The innermost part of our drone's right wing needs a filler between its two 0.3 mm aluminium skins, to hold their shape and stop them buckling.

Datums: x out from the aircraft's middle, y forward from the main joiner, z up from the chord plane. A latch block ends at x = 134 and a plywood rib begins at 255.5. The spar caps' rear edges are at y = -23. There the skins' inner faces, less 0.15 mm of adhesive, are at z = 21.7 and -8.8 inboard, 20.8 and -8.4 outboard. They close to 4.7 and -1.9 at y = -149 inboard.

A tube 13.1 mm across runs spanwise at y = -95, z = 3.6. Power and signal leads also run spanwise, between y = -68 and -34, below z = 9. The tube and leads are in place first; the filler is lowered over them from above. 200 a year.

The skins need continuous support at almost no weight, so this is a foam block, routed to the wing section. It is about 120 mm long and stops 0.3 mm short of the rib and the spar caps for adhesive, and 1.3 mm short of the latch block. At the rear it ends at 88% of the chord, where the section is getting too thin to be worth filling.

It goes in from above, so both passages are open grooves in the underside. The one for the leads is 38 mm wide and reaches z = 10, leaving at least 5 mm of foam above it. The one for the tube is 14 mm wide and reaches 10.45 mm, which clears the tube by 0.3 mm.

The tube groove is the weak place. At its outboard rear edge the foam thins to a few tenths of a millimetre, so the block needs care until it is bonded between the skins.

CAD program (FreeCAD, mm):

```python
"""Right root core."""

import math

import FreeCAD as App
import Part
from FreeCAD import Vector

GLUE = 0.15  # bond line
PLY = 3  # ribs, spars and bulkheads
SKIN = 0.3  # aluminium sheet bonded on foam cores
WING_ROOT = (100, 82, -183)  # x, leading edge, trailing edge
WING_OUTER = (1290, 52, -115)
WING_ABOVE = 0.27
WING_BELOW = 0.11
WING_EDGE = SKIN + GLUE / 2
STRAIGHT = 0.7  # sections run straight from this share of the chord to the trailing edge
CORE_SHARE = 0.88
REAR_JOINER_Y = -95
REAR_JOINER_Z = 3.6
REAR_JOINER_D = 12
SLEEVE_WALL = 0.5
SLEEVE_PLAY = 0.1
SPAR_Y = -18
CAP_WIDTH = 10
SLEEVE_RIB_X = 257
CABLE_WAY_Y = -48
CABLE_WAY_TOP = 10


def taper_at(x):
    (x0, nose0, tail0), (x1, nose1, tail1) = WING_ROOT, WING_OUTER
    share = (x - x0) / (x1 - x0)
    return nose0 + (nose1 - nose0) * share, tail0 + (tail1 - tail0) * share


def foil_point(x, nose, tail, depth, edge, t):
    """A point of the aerofoil; t is the root of its share of the chord. Depth and edge are negative underneath."""
    u = min(t * t, STRAIGHT)
    height = depth * math.copysign(math.sqrt(u), t) * (1 - t * t) * (1 - u / (3 * STRAIGHT))
    return Vector(x, nose - (nose - tail) * t * t, (nose - tail) * height + edge * math.tanh(6 * t))


def foil_side(x, nose, tail, depth, edge, wall, aft):
    """The edges of one side, from the leading edge to the share aft of the chord, one wall inside the skin."""
    def spot(t):
        way = foil_point(x, nose, tail, depth, edge, t + 1e-4) - foil_point(x, nose, tail, depth, edge, t - 1e-4)
        way.normalize()
        return foil_point(x, nose, tail, depth, edge, t) + Vector(0, -way.z, way.y) * math.copysign(wall, depth)

    ts = [math.sqrt(STRAIGHT) * k / 40 for k in range(41)]
    spots = [spot(t) for t in ts]
    curve = Part.BSplineCurve()
    curve.interpolate(Points=spots, Parameters=ts)
    end = Vector(x, nose - (nose - tail) * aft, spot(math.sqrt(aft)).z)
    return [curve.toShape(), Part.makeLine(spots[-1], end)], end


def section(x, wall, aft):
    nose, tail = taper_at(x)
    upper, upper_end = foil_side(x, nose, tail, WING_ABOVE, WING_EDGE, wall, aft)
    lower, lower_end = foil_side(x, nose, tail, -WING_BELOW, -WING_EDGE, wall, aft)
    return Part.Wire([*upper, Part.makeLine(upper_end, lower_end), *reversed(lower)])


def panel(start, end, wall, aft):
    return Part.makeLoft([section(x, wall, aft) for x in (start, end)], True, True)


def chord_y(x, share):
    nose, tail = taper_at(x)
    return nose - (nose - tail) * share


def core_plan(start, end, z):
    """The foam core lies behind the spar."""
    start, end, spar = start + 2 * GLUE, end - 2 * GLUE, CAP_WIDTH / 2 + 2 * GLUE
    front = SPAR_Y - spar
    corners = [
        Vector(start, front, z),
        Vector(start, chord_y(start, CORE_SHARE), z),
        Vector(end, chord_y(end, CORE_SHARE), z),
        Vector(end, front, z),
    ]
    return Part.Face(Part.makePolygon(corners + corners[:1]))


def groove(start, end, y, width, top):
    """A channel open underneath, running out past both ends of the core."""
    return Part.makeBox(end - start + 30, width, 40, Vector(start - 15, y - width / 2, top - 40))


core_start = WING_ROOT[0] + 35
core_end = SLEEVE_RIB_X - PLY / 2
sleeve_d = REAR_JOINER_D + SLEEVE_PLAY + 2 * SLEEVE_WALL

pockets = [
    groove(core_start, SLEEVE_RIB_X, CABLE_WAY_Y - 3, 38, CABLE_WAY_TOP),
    groove(core_start, SLEEVE_RIB_X, REAR_JOINER_Y, sleeve_d + 0.9, REAR_JOINER_Z + sleeve_d / 2 + 0.3),
]

foam = core_plan(core_start, core_end, -40).extrude(Vector(0, 0, 80))
foam = foam.common(panel(core_start - 1, core_end + 1, SKIN + GLUE, 0.92))
for pocket in pockets:
    foam = foam.cut(pocket)

result = foam
Part.show(result)
```
